Take the play out of two neighbouring arm roots on a quadcopter with one screw.

- The roots present two flat flanks, symmetrical about the x axis, each opening outward at 25° to it. At x = 17.3 mm from the body's centre they stand 7.8 mm apart.
- An inner block with an M3 thread on the x axis ends at x = 16.3. The thread starts there and is 7 mm deep.
- Plates above and below clamp the roots at 6 mm and must not touch this piece.
- The screw pulls up to 700 N. When it is slackened, the arms must come free without a puller.
- The piece goes in and out from the side. It lives outdoors.
- Two per aircraft, 1,000 a year.

With flanks at 25° a side, the angle is well above the friction angle of about 11°, so the wedge lets go once the screw is slack. At 700 N it pushes each root with at most 700 / (2 sin 25°) = 830 N.

It is milled from aluminium 7075-T6 and anodised. It reaches from x = 17.3 to 23, with flanks that match the roots. The inner end therefore stands 1 mm clear of the block, and that is the travel that takes up tolerance. A 12 mm screw under the outer face gets 5.3 mm of thread.

Thickness is 5.8 mm, 0.2 mm less than the gap between the plates. The hole is 3.2 mm, so the screw does not fight the flanks over the wedge's position. Edges of both faces are broken by 0.3 mm, which helps it enter between the plates.

CAD program (CadQuery, mm):

```python
"""Root wedge. Drawn in between a front and a rear root, it seats both on the inner block; it has 1 of travel to spare."""

import math
import cadquery as cq

M3_CLEAR = 3.2
EDGE_BREAK = 0.3
WEDGE_OUT = 23
WEDGE_ANGLE, WEDGE_IN, WEDGE_HALF = 25, 17.3, 3.9
KEY_T = 5.8
CORNER_R = 0.5


def wedge_flank(x):
    return WEDGE_HALF + (x - WEDGE_IN) * math.tan(math.radians(WEDGE_ANGLE))


side = [(WEDGE_IN, WEDGE_HALF), (WEDGE_OUT, wedge_flank(WEDGE_OUT))]
wedge = (
    cq.Workplane("XY")
    .workplane(offset=-KEY_T / 2)
    .polyline(side + [(x, -y) for x, y in reversed(side)])
    .close()
    .extrude(KEY_T)
    .edges("|Z")
    .fillet(CORNER_R)
    .faces("|Z")
    .edges()
    .chamfer(EDGE_BREAK)
    .copyWorkplane(cq.Workplane("YZ", origin=(WEDGE_OUT, 0, 0)))
    .circle(M3_CLEAR / 2)
    .cutThruAll()
)

result = wedge
```
